This housing holds a robot's wheel drive and must contain an explosion of 10 bar; we make 240 a year. The axle is 110 mm above the floor, and 50 mm must stay clear below. Distances run inward from the wheel shaft's flange face. The bearing cups, 42 mm across, lie at 12 to 21 and 52 to 61 mm, round a 25 mm shaft; a 60 × 70 × 7 seal starts at 1 mm. The gearbox seats at 72 mm on a 48 mm pilot and four M4 on 56 mm, and with motor, brake and encoder it is 66 mm wide and ends at 180 mm. An arm holds the housing from above, on a level face 46 mm over the axis from 68 to 126 mm, with M6 screws at 87 and 118 mm, 17 mm either side. The tyre brings 1.1 kN upward at 10 mm and 880 N sideways at the floor. The cable, M16, may leave to either side.

I turn it from 6061-T6 bar, since bearings, gearbox and flame path share one axis. The room is 68 mm in bore. A 25 mm long bore between the bearings, 0.1 mm larger than the shaft, is the flame path.

Outside, the rear of the can is 95 mm across, but a collar of 102 mm stands under the arm. Its milled flat is 44 mm wide; on 95 mm it would be only 24, too narrow for screws 34 mm apart. The collar still leaves 59 mm to the floor.

The tyre's forces make about 201 N m about the seat's outboard edge, which puts some 1.8 kN on each screw at 118 mm, 87 MPa in an M6. The threads are blind, with over 3 mm of metal behind the drill's point.

Two opposite M16 ports let one can fit both sides; a plug closes the spare. The rear opens by an M72 × 1.5 thread with an O-ring recess.

CAD program (CadQuery, mm):

```python
"""Drive can."""

import cadquery as cq

WHEEL_R = 110
HUB_Y = 258
PITCH = {3: 0.5, 4: 0.7, 5: 0.8, 6: 1, 8: 1.25, 12: 1.5, 16: 1.5, 30: 1.5}
SPIGOT_PLAY = 0.1
FLAME_L = 25  # flame path of every drive shaft
CORD_DEPTH = 2
RECESS_W = 3.3
TIGHT = 0.02
JOURNAL_FIT = 0.012
SPOT_D = 24
SHAFT_D = 25
FLANGE_D = 60
FLANGE_T = 8
TAPER_D, TAPER_W, CUP_W, CAGE_ROOM, CAGE_BORE = 42, 12, 9, 3, 38  # 32905, and the relief that its cage asks behind the cup
NOSE_SEAL_D = 70
SEAL_W = 7
JOURNAL_R = (SHAFT_D + JOURNAL_FIT) / 2
NOSE_Z = 1
OUTER_Z = FLANGE_T + 1
GEAR_Z = 72
INNER_Z = OUTER_Z + TAPER_W + 2 * CAGE_ROOM + FLAME_L
NUT_Z = INNER_Z + TAPER_W
GEAR_PILOT = 48
GEAR_PCD = 56
NECK_D = 78
LID_THREAD_L = 12
ARM_TOE = 132
ARM_HEEL = 190
ARM_FOOT = 156
ARM_BOLT_X = 17
TOE_BOLT_Y = 140
KNEE_BOLT_Y = 171
DRIVE_D, DRIVE_COLLAR, DRIVE_STEP, DRIVE_END, DRIVE_BORE, DRIVE_THREAD, DRIVE_PORT = 95, 102, 132, 183, 68, 72, 156
SIDES = (-1, 1)


def turn(section):
    """Revolves a half section of (radius, z) about z."""
    return cq.Workplane("XZ").polyline(section).close().revolve(360, (0, 0, 0), (0, 1, 0))


def tapped(body, places, m, depth):
    """Blind threaded holes that end in the drill's point, down from places."""
    drill, end = m - PITCH[m], depth + 2 * PITCH[m]
    tool = turn([(0, 0), (m / 2, 0), (m / 2, -depth), (drill / 2, -depth), (drill / 2, -end), (0, -end - 0.3 * drill)]).val()
    return body.cut(places.eachpoint(lambda loc: tool.moved(loc), True))


FLAME_R, CUP_R, NOSE_SEAL_R = JOURNAL_R + SPIGOT_PLAY / 2, (TAPER_D - TIGHT) / 2, (NOSE_SEAL_D - TIGHT) / 2
WEB_BORES = [(CAGE_BORE / 2, INNER_Z), (CAGE_BORE / 2, INNER_Z - CAGE_ROOM), (FLAME_R, INNER_Z - CAGE_ROOM),
             (FLAME_R, OUTER_Z + TAPER_W + CAGE_ROOM), (CAGE_BORE / 2, OUTER_Z + TAPER_W + CAGE_ROOM), (CAGE_BORE / 2, OUTER_Z + TAPER_W)]
SEAL_BORES = [(FLANGE_D / 2 + 2, OUTER_Z + 1), (FLANGE_D / 2 + 2, NOSE_Z + SEAL_W), (NOSE_SEAL_R, NOSE_Z + SEAL_W), (NOSE_SEAL_R, NOSE_Z + 0.5), (NOSE_SEAL_R + 0.5, NOSE_Z)]
NOSE_BORES = [(GEAR_PILOT / 2 + 0.5, GEAR_Z), (GEAR_PILOT / 2, GEAR_Z - 0.5), (GEAR_PILOT / 2, NUT_Z), (CUP_R, INNER_Z + CUP_W), (CUP_R, INNER_Z), *WEB_BORES,
              (CUP_R, OUTER_Z + TAPER_W), (CUP_R, OUTER_Z + 1.5), (CUP_R + 0.5, OUTER_Z + 1), *SEAL_BORES]


def mouth(thread, bore, top, length=LID_THREAD_L):
    """Half section of a can's threaded mouth: O-ring recess, thread, relief."""
    r, end = thread / 2, top - length - 0.5
    return [(r + RECESS_W, top), (r + RECESS_W, top - CORD_DEPTH), (r, top - CORD_DEPTH), (r, end), (r + 0.3, end), (r + 0.3, end - 3), (bore / 2, end - 3), (bore / 2, GEAR_Z)]


DRIVE_SECTION = [(NECK_D / 2 - 1, NOSE_Z), (NECK_D / 2, NOSE_Z + 1), (NECK_D / 2, 28), (DRIVE_COLLAR / 2, 40), (DRIVE_COLLAR / 2, DRIVE_STEP), (DRIVE_D / 2, DRIVE_STEP + 3), (DRIVE_D / 2, DRIVE_END),
                 *mouth(DRIVE_THREAD, DRIVE_BORE, DRIVE_END), *NOSE_BORES]
DRIVE_PORT_SEAT = DRIVE_D / 2 - 2
FOOT_SCREWS = [(HUB_Y - y, s * ARM_BOLT_X) for y in (TOE_BOLT_Y, KNEE_BOLT_Y) for s in SIDES]

can = turn(DRIVE_SECTION)
can = tapped(can, cq.Workplane("XY", origin=(0, 0, GEAR_Z)).polarArray(GEAR_PCD / 2, 45, 360, 4), 4, 8)
can = can.cut(
    cq.Workplane("XY")
    .box(DRIVE_COLLAR, 10, ARM_HEEL - ARM_TOE + 0.1, centered=(True, True, False))
    .translate((0, ARM_FOOT - WHEEL_R + 5, HUB_Y - ARM_HEEL - 0.05))
)
can = tapped(can, cq.Workplane("ZX", origin=(0, ARM_FOOT - WHEEL_R, 0)).pushPoints(FOOT_SCREWS), 6, 9.5)
for side in SIDES:  # one port takes the gland, the other a plug, so that one can fits both sides
    port = cq.Workplane("YZ", origin=(side * DRIVE_D / 2, 0, DRIVE_PORT))
    can = can.cut(port.circle(SPOT_D / 2).extrude(-side * (DRIVE_D / 2 - DRIVE_PORT_SEAT)))
    can = can.cut(port.circle(16 / 2).extrude(-side * 16))  # M16x1.5

result = can
```
